A long quartz lamp stands in a socket and needs a soft, insulating seat at its upper end. Datum: the lamp's end face, z upward.

- Lamp: ceramic cap, 19.5 mm across and 20 mm long. Two wires along its side stop 15 mm below the end face.
- Holder round it: aluminium, 25 mm bore, widening to 27 mm above a ledge at z = 8.8 mm.
- Spring above: 16 mm outside, pressing down with 9 N.
- Fixed strap above the spring at z = 28.3 mm.
- To change a lamp, the technician pushes it up 9 mm. With the lamp out, the seat must stay in the holder.
- Heat and strong UV-C light.
- Six per machine, 1,800 a year.

PTFE insulates, gives a little under the ceramic, slides in the holder without grease and stands the UV-C. It is turned from bar.

Below the end face, a 20.5 mm bore takes the lamp's cap 8 mm deep. That guides it and stops 7 mm short of the wires. A 1.2 mm chamfer leads the lamp in by feel. A 4 mm floor with a 10 mm vent passes the spring's push to the ceramic, and above it a 17 mm pocket keeps the spring upright.

The body is 24.5 mm across, free in the 25 mm bore. Its top 4 mm widens to 26.5 mm. With a lamp in place, this rim hangs 3.2 mm above the ledge, so the spring presses on the lamp alone. With the lamp out, the rim drops onto the ledge and the cup is caught. The top is at 16 mm, so 9 mm of lift still leaves 3 mm to the strap.

The part in CadQuery (millimetres):

```python
"""Lamp cup. Insulates and cushions the lamp's ceramic cap, and stays in the holder with its spring when the lamp is changed."""

import cadquery as cq

EDGE = 0.5  # lead-in chamfer of turned pieces
HOLDER_BORE = 25
AXLE_BORE = 27
CUP_SEAT, CUP_DEPTH, CUP_FLOOR, CUP_H, CUP_RIM, CUP_VENT, CUP_PLAY = 20.5, 8, 4, 16, 4, 10, 0.5
SPRING_D = 16
CUP_STEPS = (-CUP_DEPTH, [(HOLDER_BORE - CUP_PLAY, CUP_H - CUP_RIM, 0.3), (AXLE_BORE - CUP_PLAY, CUP_H, 0.2)], [(CUP_SEAT, 0, 1.2), (CUP_VENT, CUP_FLOOR), (SPRING_D + 1, CUP_H)])


def contour(start, steps, side):
    """The line (r, z) along steps, with a chamfer on each corner that stands out. side: 1 outside, -1 in a bore."""
    points = []
    for k, (d, end, *own) in enumerate(steps):
        r, c = d / 2, own[0] if own else EDGE
        first, last = (not 0 <= n < len(steps) or side * (d - steps[n][0]) > 0 for n in (k - 1, k + 1))
        points += [(r - side * c, start), (r, start + c)] if first else [(r, start)]
        points += [(r, end - c), (r - side * c, end)] if last else [(r, end)]
        start = end
    return points


def half_section(start, outside, inside):
    bore = contour(start, inside, -1)
    return cq.Workplane("XZ").polyline(contour(start, outside, 1) + bore[::-1]).close()


cup = half_section(*CUP_STEPS).revolve(360, (0, 0, 0), (0, 1, 0))

result = cup
```
